Background: the lid of a vacuum chamber, about 185 kg, hangs from a sleeve on a vertical ram. Once raised, it is swung aside by hand through 90 degrees. This ring lies between ram and sleeve and carries the weight while they turn against each other.

What it has to suit, in mm from the ram's axis and from the top of the ram's collar:
- the ram's neck, 60 diameter, passes through it;
- below, a steel collar of 104 diameter, with its face at z = 0;
- above, the sleeve's end face at z = 22, from 62 to 95 diameter;
- a latch finger stands 50.5 from the axis beside it.

With the lid's arm and the sleeve it carries 2.1 kN, greased, a few swings a week, and its own friction may add at most 30 N to a hand's push at 0.8 m from the axis. It is in sight when the lid is up. 25 a year.

A rolling bearing would turn more easily, but isn't needed. With greased steel at a friction of 0.15, 2.1 kN on a mean radius of 39 mm resist with 12.3 N m. That is 15 N at 0.8 m, about half of what is allowed.

So I use a plain ring, 22 mm high to fill the gap. The 94 mm outside stays just within the sleeve's face and leaves 3.5 mm to the latch finger. The 60.2 mm bore turns freely on the neck. About 3,800 mm² carry the load, or 0.6 MPa on average, which grease stands for years at this use.

The ring is C45, turned from hollow bar to save boring out the middle. Chrome keeps it from rusting where it shows and gives the sleeve a hard face to slide on. All four edges have a 0.3 mm chamfer, so that they don't scrape the grease away.

CAD program (build123d, mm):

```python
"""Thrust ring."""

from functools import cache
from build123d import *

UP = Rot(0, 0, 0)
CENTRE = [(0, 0)]
CUT = Mode.SUBTRACT
RAM_NECK_D = 60
THRUST_RING_Z = 1263
SLEEVE_Z = 1285


def start_plane(axis, a, b):
    """Where a feature from a to b along the axis starts. Its u and v are the two other coordinates, in the order x, y, z."""
    return Plane.XZ.offset(-max(a, b)) if axis == "Y" else {"X": Plane.YZ, "Z": Plane.XY}[axis].offset(min(a, b))


def rod(d, a, b, at=CENTRE, axis="Z", mode=Mode.ADD, place=UP):
    with Locations(*[place * start_plane(axis, a, b).location * Pos(*spot) for spot in at]):
        Cylinder(d / 2, abs(b - a), align=(Align.CENTER, Align.CENTER, Align.MIN), mode=mode)


def bore(d, a, b, at=CENTRE, axis="Z", place=UP):
    rod(d, a, b, at, axis, CUT, place)


@cache
def make_bush(inside, outside, length):
    """A plain bearing with a lead-in at each end."""
    with BuildPart() as bush:
        rod(outside, 0, length)
        bore(inside, 0, length)
        chamfer(bush.edges().filter_by(GeomType.CIRCLE), 0.3)
    return bush.part


result = make_bush(RAM_NECK_D + 0.2, 94, SLEEVE_Z - THRUST_RING_Z)
```
